A padded gate in front of a patient's leg swings on this part and is locked through it. It turns in a fork-shaped aluminium block, 48 mm long with 20 mm bores, has a 15 mm wide locking sector fixed to it in the fork's middle by an 8 mm cross dowel, and carries on one side a welded steel arm, 50 mm wide, that starts 26 mm from the block's middle. The pad can push with 1,100 N at 99 mm from the axis, midway along the arm's width; therapists open and shut the gate by hand many times a day, and 400 are needed each year.

The pin works mainly in torsion, since the pad turns it and the sector holds it: 1,100 N x 99 mm = 109 N m. The weakest place is the cross hole. There a 19.94 mm pin has about 1,557 - 530 = 1,027 mm³ left, so it sees 106 MPa, roughly half of what S355 bears in shear. Bending at the block's face, 1,100 N x 27 mm, adds 38 MPa elsewhere.

S355 also welds well to the arm, which a hardened pin would not. Bright bar is near size already, so the pin is sawn to 100 mm and ground to 19.94 mm. That gives 0.06 mm of play in the block, enough to swing by hand without rattling.

The length runs from the block's far face to the arm's outer edge. The cross hole is reamed to 7.98 mm, so the dowel is a press fit. Both ends have a 0.4 mm chamfer, to enter the bores and the sector.

CAD program (build123d, mm):

```python
"""Gate pin."""

import math
from typing import NamedTuple
from build123d import *

class Strip(NamedTuple):
    """Sheet or webbing of one width, bent across. It runs along x, with its thickness toward +z."""
    thick: float
    wide: float
    legs: tuple  # straight lengths, with (angle, inner radius) between them; a positive angle bends toward +z
    base: int = 0  # the straight that lies flat, its middle on the origin
    corner: float = 0  # radius of the four corners


def tan(degrees):
    return math.tan(math.radians(degrees))


SNUG = 0.02  # a dowel's hole is reamed so much under size
ROD_LEAD = 0.4
BLOCK_L = 48
GATE_BORE = 20
GATE_PIN_D = GATE_BORE - 0.06
GATE_DOWEL = 8
GATE_ARM = Strip(6, 50, (30, (90, 14), 83))
GATE_ARM_X = BLOCK_L / 2 + 2 + GATE_ARM.wide / 2  # from the middle of the block
X = Vector(1, 0, 0)
UP = (Align.CENTER, Align.CENTER, Align.MIN)


def drill(places, way, d, depth, lead=0, point=False):
    """Holes that enter the part in hand at places and run along way; point leaves the drill's cone."""
    with Locations(*[Plane(origin=p, z_dir=way) for p in places]):
        Cylinder(d / 2, depth, align=UP, mode=Mode.SUBTRACT)
        if lead:
            Cone(d / 2 + lead, d / 2, lead, align=UP, mode=Mode.SUBTRACT)
        if point:
            with Locations((0, 0, depth)):
                Cone(d / 2, 0, d / 2 / tan(59), align=UP, mode=Mode.SUBTRACT)


def contour(*corners):
    """A face from corners (x, y) or (x, y, radius); a negative radius is a chamfer."""
    with BuildSketch() as face:
        with BuildLine():
            Polyline(*[c[:2] for c in corners], close=True)
        make_face()
        for x, y, size in (c for c in corners if len(c) == 3):
            corner = face.vertices().sort_by_distance((x, y, 0))[0]
            fillet(corner, size) if size > 0 else chamfer(corner, -size)
    return face.sketch


def turn(*corners):
    """Revolves a section of corners (r, z) about z, into the part in hand."""
    revolve(Plane.XZ * contour(*corners), axis=Axis.Z)


def sleeve(inner, outer, low, high, edge=0):
    """A plain ring, with broken edges if edge is given."""
    with BuildPart() as ring:
        turn(*[(d / 2, z, -edge) if edge and d else (d / 2, z) for d, z in ((inner, low), (outer, low), (outer, high), (inner, high))])
    return ring.part


GATE_PIN_L = BLOCK_L / 2 + GATE_ARM_X + GATE_ARM.wide / 2

with BuildPart() as pin:
    add(sleeve(0, GATE_PIN_D, -BLOCK_L / 2, GATE_PIN_L - BLOCK_L / 2, ROD_LEAD))
    drill([(GATE_PIN_D / 2, 0, 0)], -X, GATE_DOWEL - SNUG, GATE_PIN_D)

result = pin.part
```
